A closed breaker must lock its disconnector. The drive bar does this by pushing a plunger out through the box's end wall into a notched strap. Design the plunger; we build 1,500 breakers a year.

All distances are from the wall's outer face, with the breaker open:
- Guide: 304 stainless, 12 mm bore from 0 to 16 mm outside, with a 12 x 2 O-ring in a seat 2.6 mm deep at the wall.
- Strap: 5 mm thick, near face 20.5 mm outside, with 0.3 mm of float. Its notch is 15 mm wide along the strap.
- Drive bar: 8 mm thick, ending 61 mm inside. Its near face runs 5 mm from the plunger's axis. An upright slot, 73 mm inside, takes a 6 x 16 mm cross pin.

Closing moves the bar 21.6 mm outward, at most 22.9 mm. A 290 N pull on the locked disconnector's 314 mm lever reaches the strap through a 37.7 mm arm, so 2,400 N bears sideways on the plunger. Its outer end stands in rain.

The plunger has to clear the strap when open and cross it fully when closed. At 126.5 mm long, its end stands 1 mm short of the strap with the breaker open, and 15.6 mm beyond it after the 21.6 mm stroke.

The strap loads it 7 mm outside the guide. 2,400 N x 7 mm over 167 mm³ gives about 100 MPa, which 304 stainless bar would carry, with no coating on the wet end. But the guide is 304 too, and 304 sliding dry on 304 galls from about 14 MPa. The O-ring's seat leaves 13.4 mm of bore to bear, so the load puts 2,400 N x 20.4 / 13.4 = 3,650 N on the guide's mouth, or 45 MPa over half that length. If the breaker trips while someone pulls the lever, a 304 plunger can seize. Tied to the drive bar, it would hold that and the contacts; free of it, it would still leave the disconnector locked. The plunger is therefore Nitronic 60 (UNS S21800), which doesn't gall on 304 at such loads. It carries the 100 MPa too, and needs no coating either.

That alone doesn't free the drive bar. Strap and guide press on the plunger with 2,400 + 3,650 + 1,250 = 7,300 N, so at a friction coefficient of 0.3 it takes 2,200 N to draw it in. Once the contacts part, only the opening spring pulls the drive bar, with less than 770 N, so a bar that had to draw the plunger could stop with the contacts half open. The drive bar therefore only pushes the plunger: its end bears on the inner side of the cross pin, and leaves pin and plunger behind if they stick as the breaker opens. For this, the drive bar's designer is asked to end the bar square at the inner edge of its upright slot, 76 mm inside the wall instead of 61 mm. A pin in the bar and a slot in the plunger wouldn't go together, as the bar is raised into the box from below.

Plunger and flat reach 34 mm inward from the pin. Even when the bar opens alone, 8 mm of the flat stays beside it, so the pin can't turn away from the bar's end.

A compression spring round the plunger, between the wall and a 12 x 1 circlip 2 mm on the wall side of the flat, brings the plunger back once the lever is let go. It is of 1.4 mm stainless wire, 15.4 mm outside, with 9 working coils and 67 mm free length. Fitted, it is 52 mm long with the breaker open and 30.4 mm with it closed, and gives 20 N and 50 N; the O-ring drags with some 10 N.

The plunger is sawn from bar, chamfered 0.8 mm, grooved for the circlip and ground centreless to 11.94 mm, so it slides in the 12 mm bore with 0.06 mm of play.

The drive bar's face is only 5 mm from the axis, less than the plunger's radius. A flat 4.8 mm off the axis therefore clears it by 0.2 mm while the plunger lies straight. Its 0.06 mm of play in the guide's 13.4 mm of bore lets the inner end, 107 mm inside, swing by 0.06 x 116 / 13.4 = 0.52 mm, so the flat can touch the bar. That does no harm: even the locked lever's load presses them together with no more than 2,400 N x 7 / 70 = 240 N, which drags on the bar with about 70 N. The flat is 49 mm long and stays at least 35 mm inside the wall, and the circlip's groove 32 mm, so the O-ring always runs on a full round. The cross hole, 34 mm from the inner end, is reamed to 5.98 mm and grips the 6 mm pin.

The part in CadQuery (millimetres):

```python
"""Interlock plunger. Along z, at its place along the box: z counts from the box's middle and points inward here, with the wall's outer face at z = -445. The drive bar lies on the -x side; the plunger comes out into the strap's notch as the breaker closes. The bar's end only pushes its pin; a spring on the circlip brings it back. Of Nitronic 60, which doesn't gall in the 304 guide."""

import cadquery as cq

SLIDING = 0.06
DOWEL_GRIP = 0.02
BAR_T = 8
GUIDE_AT = (9, 72)
PLUNGER_D, PLUNGER_DROP, PLUNGER_PIN_X, PLUNGER_FLAT = 12, 14, -372, 49
PLUNGER_TAIL = 34  # from the pin to the inner end: the flat stays beside the bar when that opens alone
CIRCLIP_GROOVE_D, CIRCLIP_W, CIRCLIP_LAND = 11.5, 1.1, 2  # DIN 471, 12 x 1; the land lies between groove and flat
PLUNGER_AT = (GUIDE_AT[0], GUIDE_AT[1] - PLUNGER_DROP)
LOCK_X = -468
LOCK_STRAP_T = 5
STRAP_PLAY = 1

start = LOCK_X + LOCK_STRAP_T / 2 + STRAP_PLAY
end = PLUNGER_PIN_X + PLUNGER_TAIL
flat_x = BAR_T / 2 + 0.2 - PLUNGER_AT[0]

plunger = (
    cq.Workplane("XY", origin=(0, 0, start))
    .circle((PLUNGER_D - SLIDING) / 2)
    .extrude(end - start)
    .faces("<Z or >Z")
    .edges()
    .chamfer(0.8)
)

flat = cq.Workplane("XY", origin=(-10, -10, end - PLUNGER_FLAT)).box(
    flat_x + 10, 20, PLUNGER_FLAT, centered=False
)
pin_hole = (
    cq.Workplane("YZ", origin=(-10, 0, PLUNGER_PIN_X))
    .circle((6 - DOWEL_GRIP) / 2)
    .extrude(20)
)

groove = (
    cq.Workplane("XY", origin=(0, 0, end - PLUNGER_FLAT - CIRCLIP_LAND - CIRCLIP_W))
    .circle(PLUNGER_D)
    .circle(CIRCLIP_GROOVE_D / 2)
    .extrude(CIRCLIP_W)
)

result = plunger.cut(flat).cut(pin_hole).cut(groove)
```
